- Sits at the top of a gantry's vertical ram and lands on a shock absorber if the ram falls too far. 60 a year.
- Datum: the ram's centre line at its top end; y to the right, x upward.
- Seat: a steel strip 12.7 mm thick, from y = 12 to 82. It is bare for the top 60 mm; rails begin below.
- The strip has M8 threads at x = -10 and -50, y = 24 and 71, and 8 mm dowel holes at x = -30, y = 24 and 71.
- The absorber's axis is at y = 112, 9.5 mm above the seat; its head is 20 mm across and must meet a face at x = -30.
- The absorber's block starts at y = 85. With the absorber pressed home, the block's top stands at x = -44.
- The carriage's face is 39.5 mm from the seat.
- Worst blow: 15 kN upward.

The blow lands 30 mm outside the strip, so the striker is an L: a body screwed to the seat and an arm over the absorber. I cut it by laser from 19.05 mm S235, then drill and ream it. That thickness centres the arm on the absorber's axis and leaves 20 mm to the carriage.

The arm is 30 mm high. At its root, 15 kN × 30 mm gives 157 MPa against a yield of 225 at this thickness. It ends at y = 125, 3 mm beyond the absorber's head. The body stops at y = 82, so it passes the absorber's block with 3 mm to spare. Its lower edge, at x = -59, leaves 1 mm to the rail: a body that filled the bare 60 mm would have no gap, and a rail that ends a little high would keep the striker off its dowels.

The dowels are the weak point. The blow lies outside both, so the outer one takes 15 × 88 / 47 = 28 kN if the screws hold nothing by friction, about half of what shears a hardened pin, but enough to dent its hole. The four M8 must be fully tight, and I want a drop test. Two round holes made apart from the strip's may also need reaming at fitting.

The part in build123d (millimetres):

```python
"""Striker."""

from build123d import *

ON = (Align.CENTER, Align.CENTER, Align.MIN)


def grid(xs, ys):
    return [(x, y) for x in xs for y in ys]


T_PLATE = 19.05
CLEAR = {4: 4.5, 5: 5.5, 6: 6.6, 8: 9, 10: 11, 12: 12.5, 16: 17.5}
PIN = 8
STRIKER_L, STRIKER_ARM, STRIKER_Y = 59, 30, (13, 82, 125)  # on the ram's top end, 1 short of the rail; its arm comes down on the shock absorber
STRIKER_SCREWS, STRIKER_DOWELS = grid((-50, -10), (24, 71)), grid((-30,), (24, 71))


def cut(points, d, depth, plane=Plane.XY):
    """Round holes from a plane, along its normal."""
    with Locations(plane), Locations(*points):
        Cylinder(d / 2, depth, align=ON, mode=Mode.SUBTRACT)


def flat(outline, t, radius=2):
    with BuildPart() as plate:
        with BuildSketch() as shape:
            Polygon(*outline, align=None)
            fillet(shape.vertices(), radius)
        extrude(amount=t, dir=(0, 0, 1))
    return plate.part


inner, outer, tip = STRIKER_Y
with BuildPart() as striker:
    add(flat([(-STRIKER_L, inner), (0, inner), (0, tip), (-STRIKER_ARM, tip), (-STRIKER_ARM, outer), (-STRIKER_L, outer)], T_PLATE, 3))
    cut(STRIKER_SCREWS, CLEAR[8], T_PLATE)
    cut(STRIKER_DOWELS, PIN, T_PLATE)

result = striker.part
```
